Two identical jaws, one turned over, cut wire in a one-hand bolt cutter. Positions are for the shut tool: x runs rearward from the jaw rivets' line, y outward from the plane where the edges meet.

- Jaw rivet: 7.47 mm shank at (0, 10.5). Tail rivet: 4.94 mm shank at (34, 12).
- Side plates 5.6 mm apart cover the front pivot; handle cheeks 5.8 mm apart straddle the tail. The handle's back lies at y = 19.5 from x = 38.2 rearward.
- A loose 5 x 5 mm roller centred at (0.9, 0) must make both jaws turn equally.
- Each jaw opens 9.6°, where the pair must stop itself; the tail rivet is then 6.3 mm from the middle plane.
- Tips open at least 6 mm. Wire of 3.5 mm lies 11.5 mm ahead of the rivets and takes 5 kN; a stalled cut reaches 7.4 kN.
- Mild steel wire, outdoors, oiled.
- 200,000 a year.

The edge must be hard and the body tough, so I forge 42CrMo4 and induction harden only the edge. The forging parts at mid-thickness with 7° draft. Its faces are ground to 5.5 mm, leaving 0.1 mm between the plates.

The edge is about 14 mm long and starts 6 mm ahead of the pivot. Bevels of 33° on both faces meet at a 0.2 mm land, which resists chipping better than a sharp line. The edge stands 0.02 mm past the middle, to allow for play in the pivots.

A 2.6 mm radius notch, its lips 0.7 mm off the middle plane, takes this jaw's share of the roller, with 0.1 mm of radial clearance for the small mismatch at mid-swing. The heel is a 6.3 mm radius round the tail hole, so the two heels touch exactly at full opening.

Panels 1.3 mm deep in nose and tail leave a 2.9 mm web and save weight. The metal round the pivot keeps its full thickness.

CAD program (CadQuery, mm):

```python
"""Jaw."""

import cadquery as cq
from math import cos, radians, sin, tan

PIVOT = (0, 10.5)  # jaw rivet, on the jaw
TAIL = (34, 12)  # tail rivet, on the jaw
ARM = (-15.5, TAIL[1])  # tail rivet, on the handle, from the centre rivet
OPEN = 19  # degrees that each handle stands open
TAIL_Y = ARM[0] * sin(radians(OPEN)) + ARM[1] * cos(radians(OPEN))
JAW_HOLE = 7.5
HANDLE_HOLE = 5
JAW_T, FACE_STOCK, FORGE_DRAFT, FORGE_R = 5.5, 0.4, 7, 1.5
TIP, FLANK = -20.6, 6.5  # nose; degrees of the tail's inner flank
HEEL = (TAIL[0] + TAIL_Y, TAIL[1] - TAIL_Y * tan(radians(45 - FLANK / 2)))  # the heels meet when open
JAW_OUTLINE = [(TIP, -1.5, 3), (2.5, -1.5, 3), (7, HEEL[1] - (HEEL[0] - 7) * tan(radians(FLANK)), 3),
               (*HEEL, TAIL_Y), (HEEL[0], 18.4, 4.7), (28.5, 15.2, 6), (-3.5, 22.6, 18), (TIP, 5.2, 8)]
RECESSES = [  # sunk panels of nose and tail
            [(-18, 5, 1.5), (-7, 5.8, 1.5), (-7, 23, 1.5), (-18, 23, 1.5)],
            [(10.5, 9.5, 1.5), (26.5, 10.5, 1.5), (32, 24, 1.5), (5, 24, 1.5)]]
RECESS_DEPTH, RECESS_SLOPE = 1.3, 45
EDGE_Y = -0.02  # past the middle, so that the edges still meet when the cut takes up the pivots' play
EDGE_ROOT, LAND, BEVEL = -6, 0.2, 33
RUN_OUT, RUN_OUT_TIP = 30, (EDGE_ROOT, -0.5, 0.25)  # cone in which the bevel ends
ROLLER_X = 0.9
NOTCH_R = 2.6
LIP_Y = 0.7
LIP_RELIEF = [(3.8, LIP_Y), (10, 2.5)]  # keeps the rear lips apart when open


def rounded(rows, z=0):
    """A pending outline at height z from corners (x, y, radius)."""
    face = cq.Face.makeFromWires(cq.Wire.makePolygon([cq.Vector(x, y, 0) for x, y, _ in rows], close=True))
    for x, y, radius in rows:
        corner = min(face.Vertices(), key=lambda v: (v.Center() - cq.Vector(x, y, 0)).Length)
        face = face.fillet2D(radius, [corner])
    wire = face.outerWire().translate(cq.Vector(0, 0, z))
    return cq.Workplane("XY", origin=(0, 0, z)).newObject([wire]).toPending()


def jaw_forging():
    top = JAW_T / 2 + FACE_STOCK
    forging = rounded(JAW_OUTLINE).extrude(top, taper=FORGE_DRAFT).faces(">Z").edges().fillet(FORGE_R)
    for rows in RECESSES:
        forging = forging.cut(
            rounded(rows, JAW_T / 2 - RECESS_DEPTH)
            .offset2D(-RECESS_DEPTH * tan(radians(RECESS_SLOPE)))
            .extrude(RECESS_DEPTH + FACE_STOCK + 0.5, taper=-RECESS_SLOPE)
        )
    return forging.mirror("XY", union=True)


jaw = jaw_forging().intersect(cq.Workplane("XY").box(100, 100, JAW_T))

# edge, lips and the timing notch
jaw = jaw.cut(
    cq.Workplane("XY")
    .polyline([(TIP - 2, -3), (LIP_RELIEF[1][0], -3), *LIP_RELIEF[::-1], (EDGE_ROOT + 2, LIP_Y), (EDGE_ROOT, EDGE_Y),
               (TIP - 2, EDGE_Y)])
    .close()
    .extrude(JAW_T, both=True)
)
jaw = jaw.cut(cq.Workplane("XY").moveTo(ROLLER_X, 0).circle(NOTCH_R).extrude(JAW_T, both=True))

run_out = cq.Solid.makeCone(0, JAW_T / tan(radians(RUN_OUT)), JAW_T, pnt=cq.Vector(*RUN_OUT_TIP))
bevel = (
    cq.Workplane("YZ", origin=(EDGE_ROOT, 0, 0))
    .polyline([(EDGE_Y, LAND / 2), (EDGE_Y + JAW_T / tan(radians(BEVEL)), LAND / 2 + JAW_T), (EDGE_Y, JAW_T)])
    .close()
    .extrude(TIP)
    .union(cq.Workplane(obj=run_out))
    .mirror("XY", union=True)
)
jaw = jaw.cut(bevel)

for centre, diameter in ((PIVOT, JAW_HOLE), (TAIL, HANDLE_HOLE)):
    jaw = jaw.cut(cq.Workplane("XY").moveTo(*centre).circle(diameter / 2).extrude(JAW_T, both=True))

result = jaw
```
